- Carries the computer and a wiring board in a robot's chest, and holds the front body shell.
- Datum: the tray's centre; x across, y up, front towards the viewer.
- Behind: two frame edges, x = ±75 to ±87, with M4 threads at x = ±81, y = −43 and 31.
- Computer: 120 × 100 × 55, 0.75 kg, behind the tray and between the frame edges; M4 threads at x = ±53, y = ±43.
- Board: 84 × 56, on M3 standoffs in front at x = ±38, y = ±24. A 4 mm lead joins it to the computer.
- Shell: four bosses rest on the tray's front at (±118, −113) and (±126, 42), with 2.9 mm screws from behind.
- A person may push the shell with 150 N.
- Yearly need: 100.

Every neighbour meets one plane, so a flat sheet does the whole job without a bend. I cut it by laser from 6 mm 5052-H32, and drill and tap the four M3 holes for the standoffs.

The middle is 178 × 106 mm, enough to lie on both frame edges and back the computer. A 52 × 64 mm window lets the lead pass straight from board to computer.

Four arms, 14 mm wide, reach out to the shell's bosses. The lower ones are the longest, with about 68 mm free. If the push is shared equally, each takes 37.5 N and bends at 37.5 × 68 / (14 × 6²/6) = 30 MPa. That is below the sheet's yield of about 190 MPa. But a hand can also push right over one lower boss, and that arm then takes nearly all 150 N. This sets the sheet's thickness. At 3 mm the arm would bend at 150 × 68 / (14 × 3²/6) = 486 MPa, over twice the yield. At 6 mm it bends at 150 × 68 / (14 × 6²/6) = 121 MPa, and its tip gives by about 0.9 mm, which is acceptable for a cover. I ask the shell's designer to end the bosses 6 mm in front of the frame edges, which makes them 3 mm shorter than a 3 mm sheet would. The M4 screws through the sheet are 14 mm long into the frame and 12 mm into the computer. The shell's own screws are 13 mm long and bite 7 mm; longer ones would run into the shell at the lower bosses. Inside corners at the arms have a 3 mm radius.

The model, in CadQuery:

```python
"""Computer tray. Its four arms carry the front shell."""

import math
import cadquery as cq

CLEARANCE = {2: 2.4, 2.5: 2.9, 2.9: 3.3, 3: 3.4, 4: 4.5, 5: 5.5, 6: 6.6, 8: 9, 10: 11}
PLATE_X = (75, 87)
TRAY_Z, TRAY_T, COMPUTER = (110, 216), 6, (120, 100, 55)  # the sheet is thick enough for one lower arm to take the whole push
JUNCTION_HOLES = (76, 48)
SHELL_EARS = ((118, 50), (126, 205))  # x and height of the screws that hold the front shell from inside; a height, here and in TRAY_Z, is the tray's y plus 163


def slot(a, b, width):
    """A plate of the tray's thickness with round ends centred on a and b."""
    dx, dy = b[0] - a[0], b[1] - a[1]
    return (
        cq.Workplane("XY")
        .center((a[0] + b[0]) / 2, (a[1] + b[1]) / 2)
        .slot2D(math.hypot(dx, dy) + width, width, math.degrees(math.atan2(dy, dx)))
        .extrude(TRAY_T)
    )


TRAY_SCREWS = (TRAY_Z[0] + 10, TRAY_Z[1] - 22)
TRAY_H = TRAY_Z[1] - TRAY_Z[0]

tray_screws = [(s * sum(PLATE_X) / 2, z - sum(TRAY_Z) / 2) for s in (1, -1) for z in TRAY_SCREWS]
ear_screws = [(s * x, height - sum(TRAY_Z) / 2) for s in (1, -1) for x, height in SHELL_EARS]

tray = cq.Workplane("XY").rect(2 * (PLATE_X[1] + 2), TRAY_H).extrude(TRAY_T)
for x, y in ear_screws:
    tray = tray.union(slot((math.copysign(80, x), math.copysign(TRAY_H / 2 - 11, y)), (x, y), 14))

# the inside corners where the arms meet the plate
tray = (
    tray.edges("|Z")
    .filter(lambda e: abs(e.Center().x) < PLATE_X[1] + 3 and e.Center().y < TRAY_H / 2 - 1)
    .fillet(3)
)

window = cq.Workplane("XY").rect(52, 64).extrude(TRAY_T).edges("|Z").fillet(8)
tray = tray.cut(window)

# Threads are plain at the major diameter.
tray = (
    tray.faces(">Z").workplane(origin=(0, 0, TRAY_T))
    .pushPoints(ear_screws).hole(CLEARANCE[2.9])
    .pushPoints(tray_screws).hole(CLEARANCE[4])
    .rarray(COMPUTER[0] - 14, COMPUTER[1] - 14, 2, 2).hole(CLEARANCE[4])
    .rarray(*JUNCTION_HOLES, 2, 2).hole(3)
)

result = tray
```
